- Clamps a guide rail to one side of a barrel's dovetail.
- Heights are from the barrel's axis, widths from the rail's middle plane.
- Dovetail: edge 9.8 out at height 20, its flank running in at 20° down to 16.5. Facing the flank, the barrel's body slopes up from 11.2 out at height 16.5 to 12.2 out at 18.2, and stays at 18.2 beyond.
- Rail: upright land 10 out, from height 26 to 27.5; below it the face is set back 0.6. It overhangs at 27.5. Nine M4 threads, 50 apart, at height 23.
- End caps stand 456 apart.
- A carriage passes 21 out at heights 23 to 25.5, and 19 out above that. The wiper covers on its ends pass closer, 18.2 out at heights 24 to 26.7.
- The guide bears 675 N and 14 N m of roll. If both lift, about 1.1 kN pulls up on this side.
- -10 to +80 °C; 2,000 a year.

The strip works as a lever. Its top bears on the rail's land, the screws pull in the middle, and a jaw at the bottom closes on the dovetail. An M4 screw at 1.5 N m pulls 1,875 N. With 3.75 mm from land to screw and 8.25 from land to jaw, about 850 N per screw reaches the flank. The jaw also hooks under the 20° flank, so lift is held by shape as well as friction.

This constant section is extruded in 6063-T6, then drilled and anodised. It is 7 mm thick at the screws. Heads on its outer face would reach 21 mm out and strike the carriage, so they sit in counterbores 4.2 mm deep, with 2.8 mm left beneath.

The toe ends at height 17, 0.5 mm above the dovetail's root, and the skirt clears the barrel's body by 0.3 mm, so only the flank bears. The length is 455 mm, to drop in between the caps.

The part in OpenSCAD (millimetres):

```openscad
// Clamp strip.

$fn = 96;

STROKE = 300;
DEAD_LENGTH = 100;  // end face to the middle of the carrier at the end of the stroke
CAP_LENGTH = 22;
BARREL_LENGTH = STROKE + 2 * (DEAD_LENGTH - CAP_LENGTH);
M4_CLEAR = 4.5;
M4_SINK_D = 7.5;
SIDE_FACE = 20;
LOBE_EDGE = 12.2;
LOBE_ROOT = 11.2;
DOVE_OUTER = 9.8;
DOVE_ANGLE = 20;
DOVE_SLOPE = tan(DOVE_ANGLE);
GUIDE_LENGTH = BARREL_LENGTH - 1;  // sawn profiles that go in between the end caps
PRISM_Z = 33;
PRISM_LAND = 0.5;
PRISM_FLANK = 5;
PRISM_HALF = PRISM_LAND + PRISM_FLANK;
RAIL_SIDE = 17;
RAIL_SKIRT = 18.5;
RAIL_SPLIT = -10;
HOOK_TOE = 17;
STRIP_SCREWS = [for (k = [-4:4]) 50 * k];
STRIP_SCREW_Z = 23;
STRIP_SINK = 4.2;
EDGE_R = 0.4;
eps = 0.01;

// A length of a (y, z) section along x, about its middle.
module profile(length) {
    rotate([90, 0, 90])
        linear_extrude(length, center = true)
            children();
}

// The jaw that reaches under the outer flank of the barrel's dovetail.
function hook() = [
    [-DOVE_OUTER, SIDE_FACE],
    [-DOVE_OUTER + (SIDE_FACE - HOOK_TOE) * DOVE_SLOPE, HOOK_TOE],
    [-LOBE_ROOT + 0.1, HOOK_TOE],
    [-LOBE_EDGE + 0.3, RAIL_SKIRT],
    [-RAIL_SIDE, RAIL_SKIRT]
];

module clamp_strip_section() {
    top = PRISM_Z - PRISM_HALF;
    offset(r = EDGE_R)
        offset(delta = -EDGE_R)
            polygon(concat(hook(), [
                [-RAIL_SIDE, top],
                [RAIL_SPLIT, top],
                [RAIL_SPLIT, SIDE_FACE + 0.5]
            ]));
}

// Counterbored screw hole, entering at the origin and running along +y.
module screw_hole() {
    rotate([-90, 0, 0]) {
        translate([0, 0, -eps])
            cylinder(d = M4_SINK_D, h = STRIP_SINK + eps);
        translate([0, 0, -eps])
            cylinder(d = M4_CLEAR, h = RAIL_SIDE + RAIL_SPLIT + 1);
    }
}

difference() {
    profile(GUIDE_LENGTH)
        clamp_strip_section();
    for (x = STRIP_SCREWS)
        translate([x, -RAIL_SIDE, STRIP_SCREW_Z])
            screw_hole();
}
```
